- Carries the magnetic field and the winding of a three-phase, four-pole motor: 0.2 kW at 50 Hz.
- Rotor: 59.4 mm across and 45 mm long. The air gap is to be 0.3 mm.
- Winding: twelve coils, each with 218 turns of 0.38 mm wire, one coil side to a slot. The slots also need room for insulation.
- Housing: a steel tube with a 110 mm bore and a shoulder at the rear. The core has to sit tight in it and pass 1.37 N m to it.
- Four M5 tie bolts run through the core's length on a 100 mm circle, 90° apart.
- A 3 mm pin comes through the tube 15 mm behind the core's front face, midway between two bolts, and ends 51 mm from the axis.
- 12,000 motors a year, one core in each.

Twelve coils have 24 sides, so there are 24 slots, two per pole and phase. The field alternates at 50 Hz and would drive eddy currents through solid steel. I stack 90 stamped sheets of 0.5 mm M400-50A, interlocked in the die.

The bore is 60 mm for the 0.3 mm gap. The outside is 110.06 mm, a press fit in the tube; the pin is a second hold, with only 1.37 / 0.055 = 25 N to take.

The teeth have parallel sides 3.8 mm apart, so the flux density stays even along them. Each slot has 63 mm², and 218 wires fill 25 mm² of it, which leaves room for insulation and winding. The mouth is 2 mm wide, so the wires drop in easily.

Behind the slots lie 12.3 mm of iron. The bolt holes, 5.5 mm, take their share of that, so I put them behind teeth. There 2.3 mm remains outside each hole and 6.0 mm up to the nearest slot, together more than the 6 × 3.8 / π = 7.3 mm that would match the teeth.

The model, in CadQuery:

```python
"""Stator core."""

from math import cos, radians, sin, tan
import cadquery as cq

M5_CLEAR = 5.5
BOLT_PCD = 100
FRAME_D = 114
FRAME_BORE = 110
PIN_AT, PIN_D, PIN_L = 110, 3, 6
CORE_AT = 95
CORE_L = 45
STATOR_BORE = 60
CORE_TIGHT = 0.06
SLOTS, TOOTH_W, SLOT_MOUTH, SLOT_START, SLOT_CENTRE = 24, 3.8, 2, 31, 39.5


def on_circle(d, angle):
    return d / 2 * cos(radians(angle)), d / 2 * sin(radians(angle))


def bolt_circle(d, count, start):
    return [on_circle(d, start + 360 * i / count) for i in range(count)]


BOLTS = bolt_circle(BOLT_PCD, 4, 45)


def radial(d, angle, z):
    """A place on a cylinder, with its z pointing outward."""
    return cq.Plane(origin=(*on_circle(d, angle), z), xDir=(0, 0, 1), normal=(*on_circle(2, angle), 0))


SLOT_SIDE = radians(180 / SLOTS)
SLOT_R = SLOT_CENTRE * sin(SLOT_SIDE) - TOOTH_W / 2


def slot():
    """A round-bottomed slot between parallel teeth, with its mouth into the bore."""
    x, y = SLOT_CENTRE - SLOT_R * sin(SLOT_SIDE), SLOT_R * cos(SLOT_SIDE)
    top = y - (x - SLOT_START) * tan(SLOT_SIDE)
    mouth_x, mouth_y = STATOR_BORE / 2 - 1, SLOT_MOUTH / 2
    return (
        cq.Workplane("XY")
        .moveTo(x, y)
        .lineTo(SLOT_START, top)
        .lineTo(SLOT_START, mouth_y)
        .lineTo(mouth_x, mouth_y)
        .lineTo(mouth_x, -mouth_y)
        .lineTo(SLOT_START, -mouth_y)
        .lineTo(SLOT_START, -top)
        .lineTo(x, -y)
        .threePointArc((SLOT_CENTRE + SLOT_R, 0), (x, y))
        .close()
        .extrude(CORE_L)
    )


def stator_stack():
    cutter = slot().val()
    return (
        cq.Workplane("XY")
        .circle((FRAME_BORE + CORE_TIGHT) / 2)
        .circle(STATOR_BORE / 2)
        .pushPoints(BOLTS)
        .circle(M5_CLEAR / 2)
        .extrude(CORE_L)
        .polarArray(0, 180 / SLOTS, 360, SLOTS)
        .eachpoint(lambda loc: cutter.moved(loc), combine="cut")
    )


pin_hole = (
    cq.Workplane(radial(FRAME_D, -90, PIN_AT - CORE_AT))
    .circle(PIN_D / 2)
    .extrude(-(PIN_L + 1))
)

result = stator_stack().cut(pin_hole)
```
